Pan and tilt of a camera head each have a worm drive, and we need the worm. With the power off, it must hold the head by itself.

Positions are along the worm from its point nearest the wheel's axis:

- Wheel: bought, throated bronze, 40 teeth, module 1.25, cut for a right-hand single-start worm of 15.85 mm pitch diameter. The axes are 33 mm apart.
- Flanged bearings 8 × 19 × 6 at 19.5 to 25.5 mm on both sides. They sit in a one-piece block, with their 22 × 1.5 mm flanges against its outer faces, and the worm goes in through their 19 mm bores.
- Belt pulley with a 5 mm bore at 30 to 43 mm, on one side. It brings 0.83 N m.
- The wheel's torque reaches 13 N m.

Grease, friction about 0.1, in a sealed column. 100 a year.

Holding without power follows from the lead angle. One start on 15.85 mm gives 4.5°, below the friction angle of about 6°, so the wheel can't drive the worm.

The wheel pushes along the worm with 13/0.025 = 520 N, sliding all the time. That asks for a hard, smooth thread against the bronze: 42CrMo4, turned and thread-cut, then induction hardened, ground and polished.

- **Thread:** 18.35 mm over the tips, so it passes the 19 mm bearing bores and the block needs no split. It is 24 mm long and covers the stretch over which the wheel's teeth reach in.
- **Journals:** 7.98 mm. M8 × 0.75 threads at both ends take thin nuts, which hold the worm against the thrust in either direction.
- **Pulley end:** 4.98 mm with a 0.5 mm flat for the set screw. 0.83 N m twists it to under 50 MPa, even at the flat.

The 12 mm necks give the grinding wheel room to run out.

The part in FreeCAD (millimetres):

```python
"""Worm."""

import math
import FreeCAD as App
import Part
from FreeCAD import Vector

WORM_MODULE = 1.25
WORM_PITCH_D = 15.85
WORM_BACKLASH = 0.04
WORM_HELIX = math.degrees(math.asin(WORM_MODULE / WORM_PITCH_D))
WORM_LEAD = math.pi * WORM_MODULE / math.cos(math.radians(WORM_HELIX))
WORM_L, WORM_NECK, WORM_END, WORM_STUB = 24, 12, 29.8, 43
WORM_BEARING = (8, 19, 6)
BEARING_FLANGE = (22, 1.5)
CHEEK_OUTSIDE = 24
STUB_FLAT = 0.5
STEPPER_SHAFT = 5
PULLEY_AT = 30


def turned(*corners):
    """Revolves a half section about Z. A corner is (diameter, z) or (diameter, z, chamfer)."""
    corner_points = [Vector(c[0] / 2, 0, c[1]) for c in corners]
    points = []
    for i, c in enumerate(corners):
        p = corner_points[i]
        if len(c) == 3:
            for q in (corner_points[i - 1], corner_points[(i + 1) % len(corners)]):
                points.append(p + (q - p).normalize() * c[2])
        else:
            points.append(p)
    section = Part.Face(Part.makePolygon(points + [points[0]]))
    return section.revolve(Vector(0, 0, 0), Vector(0, 0, 1), 360)


def shaft_flat(part, shaft, depth, z, length):
    """A flat for a set screw on the +Y side of a shaft."""
    return part.cut(Part.makeBox(shaft, 2 * depth, length, Vector(-shaft / 2, shaft / 2 - depth, z - length / 2)))


WORM_TIP_D, WORM_ROOT_D = WORM_PITCH_D + 2 * WORM_MODULE, WORM_PITCH_D - 2.5 * WORM_MODULE
WORM_GAP_ROOT = WORM_LEAD / 2 - 2.5 * WORM_MODULE * math.tan(math.radians(20)) + WORM_BACKLASH


def worm_blank():
    journal, shoulder = WORM_BEARING[0] - 0.02, CHEEK_OUTSIDE + BEARING_FLANGE[1] - WORM_BEARING[2] - 0.3
    half = [(WORM_TIP_D, WORM_L / 2), (WORM_NECK, WORM_L / 2), (WORM_NECK, shoulder, 0.5), (journal, shoulder), (journal, WORM_END, 0.4)]  # M8 x 0.75 at both ends
    return turned(*half, (STEPPER_SHAFT - 0.02, WORM_END), (STEPPER_SHAFT - 0.02, WORM_STUB, 0.3), (0, WORM_STUB), (0, -WORM_END), *[(c[0], -c[1], *c[2:]) for c in reversed(half)])


def make_worm():
    """Single start, right hand; at z = 0 its thread stands on the -Y side."""
    root, depth, turns = WORM_ROOT_D / 2, 3 * WORM_MODULE, 4
    spread = depth * math.tan(math.radians(20))
    helix = Part.Wire(Part.makeLongHelix(WORM_LEAD, 2 * turns * WORM_LEAD, root, 0).Edges)
    gap = Part.makePolygon([
        Vector(root, 0, -WORM_GAP_ROOT / 2),
        Vector(root + depth, 0, -WORM_GAP_ROOT / 2 - spread),
        Vector(root + depth, 0, WORM_GAP_ROOT / 2 + spread),
        Vector(root, 0, WORM_GAP_ROOT / 2),
        Vector(root, 0, -WORM_GAP_ROOT / 2),
    ])
    groove = helix.makePipeShell([gap], True, True)
    groove.rotate(Vector(0, 0, 0), Vector(0, 0, 1), 90)
    groove.translate(Vector(0, 0, -turns * WORM_LEAD))
    worm = worm_blank().cut(groove)
    return shaft_flat(worm, STEPPER_SHAFT, STUB_FLAT, (PULLEY_AT + WORM_STUB + 1) / 2, WORM_STUB + 1 - PULLEY_AT)


result = make_worm()
Part.show(result)
```
